Under a spin coater's bowl, a toothed belt runs between a motor plate and the drive plate above it. Hands, hoses and leads must be kept off it from all four sides. Two equal guards shall do this, each covering one long and one short side. Air must still get through.

Heights are from the motor plate's underside.
- Motor plate: 244 × 114 mm, 6 mm thick. In its edge, at height 3 mm, are M3 threads for each guard: two on the long side, 80 mm either side of its middle, and one on the short side, 44 mm from its middle, away from the corner that the guard covers.
- Drive plate: underside at 74 mm.
- Nitrogen hose: 6 mm, fitted before the guards. It crosses one short side at height 32 mm, 15 mm from the corner where the guards meet, slanting 60° from square.

The place is dry. Make 100 a year.

One L-shaped sheet, used twice with a half turn between, closes all four sides, but for a notch, with a single drawing. It is 1.5 mm 5052-H32, laser-cut and bent once, an alloy that takes the 2 mm inner radius without cracking.

The legs are 247 and 115 mm long outside. Where the guards meet, the short leg stops 0.5 mm before the other's long leg, so they don't jam.

The sheet is 75 mm high. It starts 3 mm below the motor plate and ends 2 mm under the drive plate: too small a gap for a finger, yet the guard needn't fit exactly. 

Nine upright slots, 36 × 5 mm, let air through the long leg and keep fingers out. A notch 8 mm high runs 27 mm in from the short leg's free edge. Being open, it passes over the hose that is already fitted, and its length allows for the hose's slant. On the second guard no hose fills it, and the belt runs only some 23 mm behind it. Through a slot 10 mm high a finger reaches up to 80 mm (ISO 13857), and would get to the belt. For one 8 mm high 20 mm is enough, so this guard too keeps hands off. The 6 mm hose keeps 1 mm above and below, and the two guards stay equal.

The part in CadQuery (millimetres):

```python
"""Belt guard. Heights count from the machine's floor: the motor plate's underside, the brief's zero, is at 131. x and y count from that plate's middle."""

import cadquery as cq

CLEARANCE = {3: 3.4, 4: 4.5, 5: 5.5, 6: 6.6, 8: 9}
PLATE_Z = 205
LOWER_BEARING_Z = 178
HOUSING_Z = LOWER_BEARING_Z - 5
MOTOR_Z = 131
MOTOR_PLATE_T = 6
MOTOR_PLATE_L = 244
MOTOR_PLATE_W = 114
GUARD_T, GUARD_R, GUARD_Z, GUARD_TOP, GUARD_GAP, GUARD_SCREW_X, GUARD_SCREW_Y = 1.5, 2, MOTOR_Z - 3, PLATE_Z - 2, 0.5, 80, -44
GUARD_NOTCH_Z, GUARD_NOTCH_L, GUARD_NOTCH_W, GUARD_VENT, GUARD_VENT_PITCH, GUARD_VENTS = HOUSING_Z - 10, 27, 8, (36, 5), 12, 9

x, y, t = MOTOR_PLATE_L / 2, MOTOR_PLATE_W / 2, GUARD_T
screw_z = MOTOR_Z + MOTOR_PLATE_T / 2

guard = (
    cq.Workplane("XY", origin=(0, 0, GUARD_Z))
    .polyline([(-x - t, y), (x, y), (x, GUARD_GAP - y), (x + t, GUARD_GAP - y), (x + t, y + t), (-x - t, y + t)])
    .close()
    .extrude(GUARD_TOP - GUARD_Z)
)
guard = (
    guard.edges("|Z")
    .edges(cq.selectors.NearestToPointSelector((x, y, (GUARD_Z + GUARD_TOP) / 2)))
    .fillet(GUARD_R)
)
guard = guard.edges("|Z and >X and >Y").fillet(GUARD_R + t)

side = cq.Workplane("YZ", origin=(x, 0, 0))
notch = (
    side.pushPoints([(GUARD_GAP - y, GUARD_NOTCH_Z)])
    .slot2D(2 * GUARD_NOTCH_L, GUARD_NOTCH_W)  # for the nitrogen hose; too low for a finger to reach the belt where no hose fills it
    .extrude(t)
)
side_hole = (
    cq.Workplane("YZ", origin=(x, 0, 0))
    .pushPoints([(GUARD_SCREW_Y, screw_z)])
    .circle(CLEARANCE[3] / 2)
    .extrude(t)
)
vents = (
    cq.Workplane("XZ", origin=(0, y + t, GUARD_NOTCH_Z))
    .rarray(GUARD_VENT_PITCH, 1, GUARD_VENTS, 1)
    .slot2D(*GUARD_VENT, 90)
    .extrude(t)
)
back_holes = (
    cq.Workplane("XZ", origin=(0, y + t, screw_z))
    .pushPoints([(s * GUARD_SCREW_X, 0) for s in (-1, 1)])
    .circle(CLEARANCE[3] / 2)
    .extrude(t)
)

result = guard.cut(notch).cut(vents).cut(side_hole).cut(back_holes)
```
